A ball screw's fixed end runs in two 7202 bearings inside an end block. Something has to hold their outer rings against thrust and also centre the belt housing that is bolted to the block.

Measure depth inward from the block's outer face:
- recess, 54.4 diameter, 8.8 deep, with four M3 threads in its floor on a 42 circle;
- bearing bore, 35 H7, from there inward;
- bearings' outer end at 18, though the pair may be up to 0.5 narrower than nominal;
- lock nut, 25 diameter, turning with the screw from 18 out to 10.

The belt housing lies flat on the block's outer face and has a 32 bore, 6 long, on the screw's axis. The greatest thrust toward the outside is 865 N. Sixty are needed a year.

Everything here is round and on one axis, so this is a turned ring in 6061, with four holes added.

A spigot of 34.96 enters the bearing bore and presses on the outer rings only. The 28 bore leaves 1.5 all round the turning lock nut. The spigot is 10 long, which holds the flange 0.8 off the recess floor with nominal bearings. If the pair is 0.5 narrow, 0.3 is still left, so the screws always clamp the bearings and never the block.

The 54 flange is 7.8 thick and then lies 0.2 below the block's outer face, so the belt housing seats on the block. A pilot of 31.96 stands 3 beyond that face and centres the housing.

The thrust puts 865 / 4 = 216 N on each M3 screw, or 43 MPa on its 5 mm² of thread section. The heads are sunk, so nothing touches the housing.

The part in build123d (millimetres):

```python
"""Bearing retainer. Clamps the fixed bearings' outer rings, and centres the belt housing.

z = 0 is the flange's inner face, 8 below the block's outer face with nominal bearings; z points outward, to the belt housing.
"""

import functools
from build123d import *

UP = (0, 0, 1)
CLEARANCE = {2.5: 2.9, 3: 3.4, 4: 4.5, 5: 5.5, 6: 6.6, 8: 9}
COUNTERBORE = {2.5: 5.2, 3: 6.5, 4: 8, 5: 9.5, 6: 11, 8: 14}
LEAD_IN = 0.5  # chamfer on the ends of spigot and pilot
SPIGOT_PLAY = 0.04
BLOCK_T = 46
CAP_D, CAP_T, CAP_CIRCLE = 54, 8, 21
FIXED_SEAT = 6
FIXED_BEARING = (15, 35, 11)
RETAINER_BORE = 28
RETAINER_PILOT = 32
RETAINER_PILOT_L = 3
RETAINER_SPIGOT_L = BLOCK_T - FIXED_SEAT - 2 * FIXED_BEARING[2] - CAP_T


def facing(normal, points):
    """Places whose z axis points out of a face: holes and screws go in against it."""
    return [Plane(origin=point, z_dir=normal).location for point in points]


@functools.cache
def turned(*profile):
    """A solid of revolution about z from (radius, z) points."""
    with BuildPart() as body:
        with BuildSketch(Plane.XZ):
            Polygon(*profile, align=None)
        revolve(axis=Axis.Z)
    return body.part


def hole(places, *steps, lead_in=0):
    """A stepped hole from (diameter, depth) pairs, widest first."""
    profile, top = [(0, 0)], 0
    for d, depth in steps:
        profile += [(d / 2 + lead_in, 0), (d / 2, -lead_in)] if lead_in and not top else [(d / 2, -top)]
        profile.append((d / 2, -depth))
        top = depth
    with Locations(*places):
        add(turned(*profile, (0, -top)), mode=Mode.SUBTRACT)


def counterbored(places, d, sink, depth):
    hole(places, (COUNTERBORE[d], sink), (CLEARANCE[d], depth))


def cap_screws():
    return [(CAP_CIRCLE * a, CAP_CIRCLE * b) for a, b in ((1, 0), (0, 1), (-1, 0), (0, -1))]


def retainer_profile():
    r, spigot, pilot, top = CAP_D / 2, (FIXED_BEARING[1] - SPIGOT_PLAY) / 2, (RETAINER_PILOT - SPIGOT_PLAY) / 2, CAP_T + RETAINER_PILOT_L
    return [(RETAINER_BORE / 2, -RETAINER_SPIGOT_L), (spigot - LEAD_IN, -RETAINER_SPIGOT_L), (spigot, LEAD_IN - RETAINER_SPIGOT_L), (spigot, 0), (r, 0), (r, CAP_T - 0.2),
            (pilot, CAP_T - 0.2), (pilot, top - LEAD_IN), (pilot - LEAD_IN, top), (RETAINER_BORE / 2, top)]


with BuildPart() as retainer:
    add(turned(*retainer_profile()))
    counterbored(facing(UP, [(x, y, CAP_T) for x, y in cap_screws()]), 3, 4, CAP_T)

result = retainer.part
```
